The nose of a spraying drone is a sheet tray that sticks out from a cross beam and carries radar and electronics. Where it leaves the beam, the tray is only a flat floor, 2 mm thick and 120 mm wide, in 5052-H32. Two of these parts, one on each side, must keep it from bending there.

Distances run forward from the beam's centre line:
- The beam is 35 mm wide; the floor lies against its underside and the part goes below the floor.
- M4 threads in the beam at -8 and +8 mm, with clearance holes in the floor.
- Further 4.5 mm holes in the floor at 29 and 142 mm.
- A sensor under the floor begins at 150 mm.
- A knock of 100 N downward at 285 mm, shared by the pair.
- Outdoors, with spray mist.
- 8,000 a year.

At the beam's edge the knock makes 100 N x 267 mm = 26.7 N m. The bare floor has a section modulus of 80 mm³ there and would see over 330 MPa, well past yield for 5052. It needs a stiff bar underneath.

I use 6061-T6 flat bar, 12 mm wide and 10 mm high. The worst section is at the front beam screw, where a 4.5 mm hole leaves 7.5 mm of width. Half of 27.7 N m over 125 mm³ gives 111 MPa, against about 276 MPa yield, even if the floor helps nothing.

The bar runs from -16 to +148 mm: under nearly the whole beam, so its heel can bear, and 2 mm short of the sensor. Four plain holes match the beam and floor. Sawing and a drill jig make it; tumbling breaks the edges and anodising protects it.

CAD program (OpenSCAD, mm):

```openscad
// Nose stay. The beam's centre line is at y = 83, forward is +y, and z = 0 is the underside of the tray's floor.

$fn = 96;

eps = 0.3;
CLEAR = 4.5;  // M4
STAY = [12, 10];
STAY_SPAN = [67, 231];
NOSE_BOLTS = [75, 91];
STAY_BOLTS = [112, 225];

module stay_bores() {
    for (y = concat(NOSE_BOLTS, STAY_BOLTS))
        translate([0, y, -STAY[1] - eps])
            cylinder(d = CLEAR, h = STAY[1] + 2 * eps);
}

difference() {
    translate([-STAY[0] / 2, STAY_SPAN[0], -STAY[1]])
        cube([STAY[0], STAY_SPAN[1] - STAY_SPAN[0], STAY[1]]);
    stay_bores();
}
```
